Service staff reach the fuel filter and engine controller of our helicopter through an opening in its left flank. It needs a door.

Datum: floor level between the masts, x forward, y left, z up, in mm. The opening runs from x = -244 to -126 and z = 524 to 610, with 12 mm corner radii. The shell round it is curved both ways. M3 threaded inserts lie flush in it at x = -250 and -120, z = 518 and 616; there the skin is at about y = 154 and 164 at the rear, 188 and 191 at the front. The skin's exact surface comes with the shell's data. A landing-gear tube outside the shell passes in front, at x = -94 and beyond.

The door carries no load but wind and vibration. It should shed rain, resist drops of petrol and come off with a hand tool. 40 a year.

The door has to follow a skin that moves out by about 30 mm from rear to front and curves in height too. Printing it in PA12 powder gives that shape directly, with no mould for 40 pieces, and nylon stands petrol.

It lies on the outside of the shell, so that water runs over the joint and the door can't fall in. It overlaps the opening by 18 mm all round, which makes it 154 x 122 mm with 22 mm corners. Its front edge is at x = -108, 14 mm short of the tube.

The inner face follows the skin at a distance of 0.3 mm, to allow for paint and uneven forming. The outer face is 2.5 mm above the skin, which leaves a 2.2 mm wall. Four 3.4 mm holes stand square to the surface over the inserts, so the screw heads sit flat. There is no seal: it sheds rain but isn't watertight.

The model, in build123d:

```python
"""Pump door."""

import math
from bisect import bisect
from functools import cache
from build123d import *

SKIN = [
    (-1680, 632, (15, 630), (24, 622), (31, 612), (33, 600), (30, 585), (20, 568), 566),
    (-1380, 660, (20, 657), (31, 647), (40, 634), (42, 618), (39, 598), (27, 574), 571),
    (-1100, 683, (24, 679), (37, 668), (47, 652), (50, 633), (46, 610), (33, 580), 576),
    (-850, 708, (28, 703), (44, 690), (55, 672), (59, 648), (54, 622), (38, 584), 579),
    (-720, 728, (32, 723), (50, 706), (63, 684), (68, 653), (62, 625), (44, 580), 575),
    (-600, 750, (42, 744), (64, 724), (80, 697), (87, 658), (77, 626), (56, 566), 560),
    (-480, 768, (58, 761), (88, 741), (108, 711), (118, 664), (101, 630), (76, 532), 525),
    (-360, 792, (74, 784), (115, 766), (148, 735), (164, 668), (134, 636), (108, 478), 469),
    (-240, 822, (86, 814), (135, 798), (190, 765), (208, 672), (168, 636), (146, 408), 397),
    (-120, 846, (90, 839), (140, 825), (220, 797), (237, 675), (192, 634), (182, 336), 323),
    (0, 862, (88, 854), (130, 840), (234, 812), (247, 666), (200, 560), (198, 323), 310),
    (100, 866, (86, 858), (130, 838), (235, 778), (247, 620), (201, 564), (199, 323), 310),
    (180, 865, (92, 856), (138, 792), (237, 708), (244, 556), (203, 492), (199, 323), 310),
    (260, 860, (100, 848), (152, 720), (237, 638), (238, 476), (213, 410), (199, 323), 310),
    (340, 851, (104, 836), (165, 650), (233, 574), (231, 450), (223, 390), (195, 326), 313),
    (420, 836, (102, 819), (171, 590), (224, 528), (222, 445), (215, 395), (186, 335), 322),
    (500, 812, (94, 796), (166, 542), (212, 503), (209, 452), (202, 400), (176, 347), 334),
    (600, 774, (78, 761), (146, 524), (192, 492), (189, 454), (182, 404), (160, 365), 353),
    (700, 718, (61, 709), (112, 518), (168, 488), (165, 460), (160, 418), (141, 385), 375),
    (800, 650, (49, 644), (86, 513), (138, 486), (136, 462), (132, 438), (120, 405), 396),
    (916, 567, (44, 563), (72, 508), (99, 484), (101, 468), (100, 455), (92, 433), 426),
]
SKIN_BLENDS = (0, 26, 14, 14, 9, 22, 28, 0)  # how far each line of a section is rounded off
SHELL_END, NOSE_X, NOSE_Z = -1380, SKIN[-1][0], 500
SKIN_STATIONS = [*range(SHELL_END, -780, 60), *range(-780, -140, 40), *range(-140, 860, 25), 860, 880, 895]
NOSE_R, NOSE_RAKE, RAKE_FROM = 10, 0.55, 600  # the blunt face leans forward
NOSE_DRAFT = 0.07  # and is a shallow vee
HATCH_T = 2.5
HATCH_LAP = 18
HATCH_GAP = 0.3
DOORS = {"Engine door": [(150, 820), (450, 780), (450, 600), (330, 600), (150, 755)], "Pump door": [(-262, 628), (-108, 628), (-108, 506), (-262, 506)]}
X, Y, Z = Vector(1, 0, 0), Vector(0, 1, 0), Vector(0, 0, 1)
UP = (Align.CENTER, Align.CENTER, Align.MIN)
CLEARANCE = {2.5: 2.9, 3: 3.4, 4: 4.5, 5: 5.5, 6: 6.6, 8: 9, 10: 11}  # ISO 273


def disc(d, start, end, at=Location(), mode=Mode.ADD):
    """A cylinder along z of that place, in the part that is being built."""
    with Locations(at * Pos(0, 0, min(start, end))):
        Cylinder(d / 2, abs(end - start), align=UP, mode=mode)


def outline(points, plane=Plane.XY, r=0):
    """A sketch through corners, all rounded by r."""
    with BuildSketch(plane) as sketch:
        with BuildLine():
            Polyline(*points, close=True)
        make_face()
        if r:
            fillet(sketch.vertices(), r)
    return sketch.sketch


def shifted(points, by):
    """An open line of corners, moved to its right."""
    points = [Vector(p) for p in points]
    right = [(b - a).normalized().cross(Z) for a, b in zip(points, points[1:])]
    return [p + (m + n) * (by / (1 + m.dot(n))) for p, m, n in zip(points, right[:1] + right, right + right[-1:])]


def smooth(rows, x):
    """The row at x, on curves through all rows that never overshoot them."""
    k = min(max(bisect([r[0] for r in rows], x) - 1, 0), len(rows) - 2)

    def rate(i):
        i = min(max(i, 0), len(rows) - 2)
        return [(b - a) / (rows[i + 1][0] - rows[i][0]) for a, b in zip(rows[i], rows[i + 1])]

    def slope(i):
        return [2 * p * q / (p + q) if p * q > 0 else 0 for p, q in zip(rate(i - 1), rate(i))]

    h = rows[k + 1][0] - rows[k][0]
    t = (x - rows[k][0]) / h
    return [(1 + 2 * t) * (1 - t) ** 2 * a + t * (1 - t) ** 2 * h * p + t * t * (3 - 2 * t) * b + t * t * (t - 1) * h * q for a, b, p, q in zip(rows[k], rows[k + 1], slope(k), slope(k + 1))]


def skin_section(x, inset=0.0):
    """Points round the left half section, from a little past the spine to a little past the keel."""
    _, top, *lines, keel = smooth([(r[0], r[1], *(v for p in r[2:8] for v in p), r[8]) for r in SKIN], x)
    knots = [Vector(0, top), *(Vector(y, z) for y, z in zip(lines[::2], lines[1::2])), Vector(0, keel)]
    inward = [(b - a).normalized().cross(Vector(0, 0, 1)) for a, b in zip(knots, knots[1:])]
    knots = [c + (m + n) * (inset / (1 + m.dot(n))) for c, m, n in zip(knots, inward[:1] + inward, inward + inward[-1:])]
    for end, near in ((0, 1), (-1, -2)):
        knots[end] += (knots[end] - knots[near]) * ((4 + knots[end].X) / (knots[near].X - knots[end].X))
    net = []
    for a, b, ra, rb in zip(knots, knots[1:], SKIN_BLENDS, SKIN_BLENDS[1:]):
        share = [1 / math.hypot(3, (b - a).length / r) if r else 1 / 3 for r in (ra, rb)]
        net += [a, a + (b - a) * share[0], b + (a - b) * share[1]]
    net = [net[0] * 2 - net[1], *net, knots[-1], knots[-1] * 2 - net[-1]]
    points = [p for a, b, c, d in zip(net, net[1:], net[2:], net[3:]) for p in ((a + b * 4 + c) / 6, (a + (b + c) * 23 + d) / 48)] + [knots[-1]]
    lean = (max(x - RAKE_FROM, 0) / (NOSE_X - RAKE_FROM)) ** 2
    return [Vector(x + lean * (NOSE_RAKE * (p.Y - NOSE_Z) - NOSE_DRAFT * p.X), p.X, p.Y) for p in points]


@cache
def skin_grid():
    """Each section's points with their inward normals, from the boom to the nose's face."""
    def nose(angle):
        return skin_section(NOSE_X - NOSE_R * (1 - math.sin(math.radians(angle))), NOSE_R * (1 - math.cos(math.radians(angle))))

    grid = []
    for section, at in [(skin_section, x) for x in SKIN_STATIONS] + [(nose, a) for a in (0, 25, 50, 70, 90)]:
        before, row, after = section(at - 0.01), section(at), section(at + 0.01)
        grid.append([(p, (row[min(k + 1, len(row) - 1)] - row[max(k - 1, 0)]).cross(after[k] - before[k]).normalized()) for k, p in enumerate(row)])
    grid[0] = [(p, Vector(0, n.Y, n.Z)) for p, n in grid[0]]
    grid[-1] = [(p, Vector(-1, -NOSE_DRAFT, NOSE_RAKE).normalized()) for p, n in grid[-1]]
    return grid


@cache
def hull(depth=0.0):
    """The left half of the body as one solid, so far under its skin."""
    wires = []
    for k, row in enumerate(skin_grid()):
        points = [p + n * depth - Vector(depth * (k == 0), 0, 0) for p, n in row]
        curve, ends = Edge.make_spline(points, parameters=list(range(len(points)))), [points[0], *points[4:-4:2], points[-1]]
        wires.append(Wire([*(curve.trim(a, b) for a, b in zip(ends, ends[1:])), Edge.make_line(points[-1], points[0])]))  # panels, and the blends between them
    return Solid.make_loft(wires)


def on_skin(start, toward):
    """The plane, facing out, that touches the left skin where a line from start meets it."""
    spot, normal = max(hull().shell().find_intersection_points(Axis(start, toward)), key=lambda hit: hit[0].dot(Vector(toward)))
    return Plane(spot, z_dir=normal if normal.dot(Vector(toward)) > 0 else -normal)


def plan(ends, r, inset=0.0):
    """Top view of a lid or pane, below the deck that it lies on."""
    (x0, w0), (x1, w1) = ends
    return outline([(x0 + inset, inset - w0), (x1 - inset, inset - w1), (x1 - inset, w1 - inset), (x0 + inset, w0 - inset)], Plane.XY.offset(700), r)


def door_corners(name, inset):
    points = DOORS[name]
    return shifted([points[-1], *points, points[0]], inset)[1:-1]


@cache
def door_screws(name):
    return [both_sides(on_skin((p.X, 0, p.Y), Y))[0] for p in door_corners(name, 0.66 * HATCH_LAP)]


def on_hull(prism, top=HATCH_T, underside=HATCH_GAP):
    """A skin between two heights over the body's, where the prism passes through it."""
    return (prism & hull(-top)) - (hull(-underside) if underside else hull())


def both_sides(spot):
    """A place on the left skin and its twin on the right, each with x as nearly forward as it can be."""
    twins = [(Vector(spot.origin.X, s * spot.origin.Y, spot.origin.Z), Vector(spot.z_dir.X, s * spot.z_dir.Y, spot.z_dir.Z)) for s in (1, -1)]
    return [Location(Plane(origin, X - out * out.X, out)) for origin, out in twins]


def lid(blank, screws, window=None):
    with BuildPart() as part:
        add(blank)
        if window:
            extrude(plan(window, 14), 200, Z, mode=Mode.SUBTRACT)
        for at in screws:
            disc(CLEARANCE[3], -1, HATCH_T + 1, at, Mode.SUBTRACT)
    return part.part


def door(name):
    return lid(on_hull(Solid.extrude(outline(DOORS[name], Plane.XZ, 22).face(), Y * 300)), door_screws(name))


@cache
def make_pump_door():
    return door("Pump door")


result = make_pump_door()
```
